- Holds the shock absorber that ends a carriage's travel in a sprue picker, and can be set anywhere along a shaft.
- Datum: the axis of that shaft, hardened and ground, 20 mm in diameter, which must not be marked.
- The absorber is parallel to the shaft, 27 mm from it, with an M14 x 1.5 body 66 mm long. Its locknut and stop collar take 21 mm of that.
- The carriage pushes along the absorber with about 290 N while it brakes, then rests with 245 N.
- The setting is changed with a hex key, and must hold through three million stops a year.
- 300 pieces a year.

A pinch block grips a hardened shaft without marking it and slides freely when slack. It is milled from 6061 bar, with shaft bore and absorber thread parallel.

The block is 20 mm thick, as long as the shaft is wide. That resists the tilt of 290 N x 27 mm = 7.8 N m, and gives the absorber 13 turns of thread.

The slit is 1.5 mm wide and opens on the side away from the absorber. The solid side then carries the load, and pinching does not squeeze the thread. One M5 screw crosses the slit 15 mm from the shaft's axis. With 5 kN of grip and a friction of 0.15 on both halves it holds 1.5 kN, five times the braking force.

Width is 30 mm, and the absorber's end is rounded at 12 mm radius, with 5 mm of metal beyond the thread.

The model, in CadQuery:

```python
"""Kick stop."""

import cadquery as cq

CLEAR = {3: 3.4, 4: 4.5, 5: 5.5, 6: 6.6, 8: 9, 10: 11}
LEAD = 0.5
SLIT = 1.5
SLIP = 0.02
KICK_D = 20
BLOCK_T = 20
KICK_DAMPER_R = 27
KICK_STOP_W = 30
KICK_STOP_PINCH = 15


def pinch(size, reach, point):
    """The holes of a pinch screw that enters at point: clear to the slit, tapped beyond it."""
    entry = cq.Workplane("YZ", origin=point)
    tapped = entry.circle(size / 2).extrude(2 * reach)
    clear = cq.Workplane("YZ", origin=point).circle(CLEAR[size] / 2).extrude(reach)
    return tapped.union(clear)


half, damper = KICK_STOP_W / 2, -KICK_DAMPER_R

stop = (
    cq.Workplane("XY")
    .polyline([(-half, damper - 12), (half, damper - 12), (half, 22), (-half, 22)])
    .close()
    .extrude(BLOCK_T)
)
stop = stop.edges("|Z").edges("<Y").fillet(12)
stop = stop.edges("|Z").edges(">Y").fillet(2)

stop = (
    stop.faces(">Z")
    .workplane(origin=(0, 0, BLOCK_T))
    .cskHole(KICK_D + SLIP, KICK_D + SLIP + 2 * LEAD, 90)
)
stop = stop.faces(">Z").workplane(origin=(0, damper, BLOCK_T)).hole(14)

slit = cq.Workplane("XY").box(SLIT, 30, BLOCK_T, centered=(True, False, False))
stop = stop.cut(slit)
stop = stop.cut(pinch(5, half, (-half, KICK_STOP_PINCH, BLOCK_T / 2)))

result = stop
```
